- Job: close the battery bay under a toy quadcopter; a child of eight opens it with a fingertip, no tools.
- Datum: bay's rim at z 0, z up; x across, y forward from the craft's centre; mm.
- Opening: 21.2 wide, from y −20.5 to 21.3, in walls 1.1 thick.
- Hinge: a 1.0 pin along x at y −21.4, z −0.6, between lugs 14.2 apart. Between them the bay's rear wall is cut away up to z 3.6, to make room for the knuckle.
- Front wall: a window 4 wide, centred at x 6.5, from z 1.1 to 3.0. The wall runs on down to z −2.3, with a fingertip gap 8 wide at x 2.
- Inside: a bridge crosses at y 12.3 to 15.3, just above the rim. The cell's underside is at z 2.4 and its nose at y 17.8.
- A foam pad, 8 × 12, centred at y 2.3, pushes the door with 1 N.
- 200,000 a year; tools with three slides at most.

Between the cell's nose and the front wall there is 3.5 mm of room for a latch, so I lay its spring across the door. I mould the door in ABS with that spring in one piece: an arm 16.3 mm long, 2.2 thick and 4.8 deep, with a 1.1 mm slit behind it.

Its barb reaches 0.6 mm into the window. The flat underside rests on the sill, and the sloped top cams the arm back as the door shuts. With a rigid root, a finger on the nub would need about 11 N to free it, at 1.3 percent strain, which ABS stands. The root gives too, so I expect about 4 N; to be tested.

The plate is 1.1 mm thick. Two ribs under it tie the latch's cross bar to the hinge knuckle, which is 13.8 mm wide and bored 1.2 for the pin. Two slides meet in that bore. A low raised seat shows where the pad goes.

CAD program (build123d, mm):

```python
"""Battery door. Here z = 0 is 12.3 above the bay's rim; the rim is at BAY_RIM."""

import math
from build123d import *

DRAFT = 0.7
LEAD_IN = 0.3
PLAY = 0.2
CELL_Y = 2.3
BAY_W = 21.2
BAY_FRONT = 21.3
BAY_REAR = -20.5
BAY_RIM = -12.3
BAY_CORNER = 1.2
BAY_WALL = 1.1
HINGE_Y, HINGE_Z, KNUCKLE_R, PIN_D, PIN_L = -21.4, BAY_RIM - 0.6, 1.55, 1, 18
LUG_X = 8.2
LUG_T = 2.2
HINGE_PLAY = 0.2
STRAP_END = -14
SWING_ROOM = 4.2
KNUCKLE_W = 2 * (LUG_X - HINGE_PLAY) - LUG_T
DOOR_T, DOOR_RIB_W, DOOR_RIB_H = 1.1, 1.3, 0.9
LATCH_ROOT = -8.3
LATCH_TIP = 8
LATCH_T = 2.2
LATCH_H = 4.8
LATCH_GAP = 1.1
LATCH_BAR_W, LATCH_BAR_H = 1.7, 1.2  # across the door behind the arm; it carries the arm's root
BARB_X = 6.5
BARB_W = 3
BARB_BITE = 0.6
BARB_Z = BAY_RIM + 1.2
BARB_H = 1.6
LATCH_FACE, LATCH_FOOT = BAY_FRONT - PLAY, BAY_RIM - DOOR_T - DOOR_RIB_H
NUB_X, NUB_W, NUB_L = 2, 4, 1
PAD_W = 8
PAD_L = 12
PAD_CORNER = 1.5
PAD_SEAT = 0.2


def bay_outline(grow):
    with BuildSketch() as outline:
        with Locations((0, (BAY_FRONT + BAY_REAR) / 2)):
            RectangleRounded(BAY_W + 2 * grow, BAY_FRONT - BAY_REAR + 2 * grow, BAY_CORNER + grow)
    return outline.sketch


def pin_hole(d):
    return Solid.make_cylinder(d / 2, 2 * PIN_L, Plane((-PIN_L, HINGE_Y, HINGE_Z), z_dir=(1, 0, 0)))


under, arm_top, arm_back = BAY_RIM - DOOR_T, LATCH_FOOT + LATCH_H, LATCH_FACE - LATCH_T
bar_back = arm_back - LATCH_GAP - LATCH_BAR_W
with BuildPart() as door:
    extrude(bay_outline(BAY_WALL).moved(Pos(Z=under)), amount=DOOR_T)
    chamfer(door.edges().group_by(Axis.Z)[0], LEAD_IN)
    with Locations((0, HINGE_Y + SWING_ROOM, under)):  # swings clear of the lugs
        Box(2 * BAY_W, 2 * SWING_ROOM, DOOR_T, align=(Align.CENTER, Align.MAX, Align.MIN), mode=Mode.SUBTRACT)
    # knuckle on a tapering strap, and two ribs that stiffen the door under the pad
    with BuildSketch(Plane.YZ):
        Polygon((HINGE_Y, HINGE_Z - KNUCKLE_R), (BAY_REAR + 2, HINGE_Z - KNUCKLE_R), (STRAP_END, under), (STRAP_END, BAY_RIM), (HINGE_Y, BAY_RIM), align=None)
        with Locations((HINGE_Y, HINGE_Z)):
            Circle(KNUCKLE_R)
    extrude(amount=KNUCKLE_W / 2, both=True)
    with BuildSketch(Plane.XY.offset(under)):
        with Locations((0, HINGE_Y)), GridLocations(KNUCKLE_W - DOOR_RIB_W, 1, 2, 1):
            Rectangle(DOOR_RIB_W, bar_back - HINGE_Y, align=(Align.CENTER, Align.MIN))
    extrude(amount=-DOOR_RIB_H)
    add(pin_hole(PIN_D + HINGE_PLAY), mode=Mode.SUBTRACT)
    with BuildSketch(Plane.XY.offset(BAY_RIM)):  # the pad's seat
        with Locations((0, CELL_Y)):
            RectangleRounded(PAD_W + 1, PAD_L + 1, PAD_CORNER + 0.5)
    extrude(amount=PAD_SEAT, taper=20)
    # latch: a thick front edge, slit into a cross bar and a spring arm that share one root
    with BuildSketch(Plane.XY.offset(LATCH_FOOT)):
        add(bay_outline(-PLAY))
        with Locations((0, bar_back)):
            Rectangle(BAY_W, 10, align=(Align.CENTER, Align.MIN), mode=Mode.INTERSECT)
    extrude(amount=BAY_RIM + LATCH_BAR_H - LATCH_FOOT)
    with BuildSketch(Plane.XY.offset(BAY_RIM + LATCH_BAR_H)):
        with Locations((LATCH_ROOT - 1, LATCH_FACE)):
            Rectangle(LATCH_TIP - LATCH_ROOT + 1, LATCH_T, align=(Align.MIN, Align.MAX))
    extrude(amount=arm_top - BAY_RIM - LATCH_BAR_H, taper=DRAFT)
    with BuildSketch(Plane.XY.offset(LATCH_FOOT)):
        with Locations((LATCH_ROOT, arm_back)):
            SlotOverall(LATCH_TIP - LATCH_ROOT + LATCH_GAP, LATCH_GAP, align=(Align.MIN, Align.MAX))
        with Locations((LATCH_TIP, arm_back - LATCH_GAP)):
            Rectangle(LATCH_GAP, 5, align=Align.MIN)
        with Locations((0, LATCH_FACE)):
            Rectangle(2 * BAY_W, 5, align=(Align.CENTER, Align.MIN))
    extrude(amount=LATCH_H, mode=Mode.SUBTRACT)
    with BuildSketch(Plane.YZ.offset(BARB_X)):
        tip = BAY_FRONT + BARB_BITE
        Polygon((LATCH_FACE - 0.1, BARB_Z), (tip, BARB_Z), (tip, BARB_Z + 0.15), (LATCH_FACE - 0.1, BARB_Z + BARB_H), align=None)
    extrude(amount=BARB_W / 2, both=True)
    chamfer(door.edges().filter_by(Axis.X).filter_by(lambda e: math.dist((e.center().Y, e.center().Z), (LATCH_FACE, LATCH_FOOT)) < 0.01), 0.5)
    with Locations((NUB_X, LATCH_FACE, LATCH_FOOT)):  # pressed back with about 4 N, it frees the barb
        Box(NUB_W, 2 * NUB_L, HINGE_Z - LATCH_FOOT, align=(Align.CENTER, Align.CENTER, Align.MIN))

result = door.part
```
